In the universal joints of a simulator's air cylinders, this piece joins two forks whose pins cross at right angles in one point. The pins measure 15.995 and 9.995 mm, and the thin one passes through a clearance hole in the thick one; each fork's ears stand 44 mm apart with a 1.5 mm thrust washer inside each ear, and its floor is 40 mm from the crossing point. The joint swings up to 40 degrees about one pin and 30 about the other, carries 7,850 N along the cylinder at worst, and works in a dry room; forty-two are needed a year.

Both pins must meet in one plane, so I mill a single block from 42CrMo4 bar and ream both bores in one jig. The washers take 3 mm of the 44, and I want 0.3 mm of play, which makes the block 40.7 mm across both ways. It is 26 mm thick, leaving 5 mm of steel beside the 16 mm bore.

The thin pin decides the bearing pressure, because the thick bore takes away the middle of its seat. What remains is about 24.2 mm long, so 7,850 / (24.2 × 10) = 32 MPa, low for this steel. The half diagonal through the thickness is 24 mm, well inside the 40 mm to the fork's floor. The four corners are cut by 7 mm, and each bore has a 0.5 mm lead-in at one end. The thick pin enters from opposite sides in the upper and lower joints, so the block is turned over in the upper ones to meet both pins with its lead-ins. Blackening protects the outside; the bores are masked.

The model, in FreeCAD:

```python
"""Cross block."""

import FreeCAD as App
import Part
from FreeCAD import Vector

X, Y = Vector(1, 0, 0), Vector(0, 1, 0)
EDGE = 0.5  # lead-in on bores, spigots and shaft ends
FORK_GAP = 44
THICK_PIN = 16
THIN_PIN = 10
THRUST = 1.5  # thrust washer between the cross block and each ear
CROSS_PLAY = 0.3  # of the block with its two washers, between the ears
CROSS_WIDE = FORK_GAP - 2 * THRUST - CROSS_PLAY
CROSS_THICK = 26
CROSS_CORNER = 7


def drilled(shape, point, way, d, depth, countersink):
    """Hole that enters at the point and runs along way."""
    hole = Part.makeCylinder(d / 2, depth, point, way)
    mouth = Part.makeCone(countersink / 2, d / 2, (countersink - d) / 2, point, way)
    return shape.cut(hole).cut(mouth)


def cross_outline(z):
    a = CROSS_WIDE / 2
    b = a - CROSS_CORNER
    points = [(a, -b), (a, b), (b, a), (-b, a), (-a, b), (-a, -b), (-b, -a), (b, -a)]
    points.append(points[0])
    return Part.Face(Part.makePolygon([Vector(x, y, z) for x, y in points]))


p = cross_outline(-CROSS_THICK / 2).extrude(Vector(0, 0, CROSS_THICK))
p = drilled(p, Vector(CROSS_WIDE / 2, 0, 0), -X, THICK_PIN, CROSS_WIDE, countersink=THICK_PIN + 2 * EDGE)
p = drilled(p, Vector(0, CROSS_WIDE / 2, 0), -Y, THIN_PIN, CROSS_WIDE, countersink=THIN_PIN + 2 * EDGE)

result = p
Part.show(result)
```
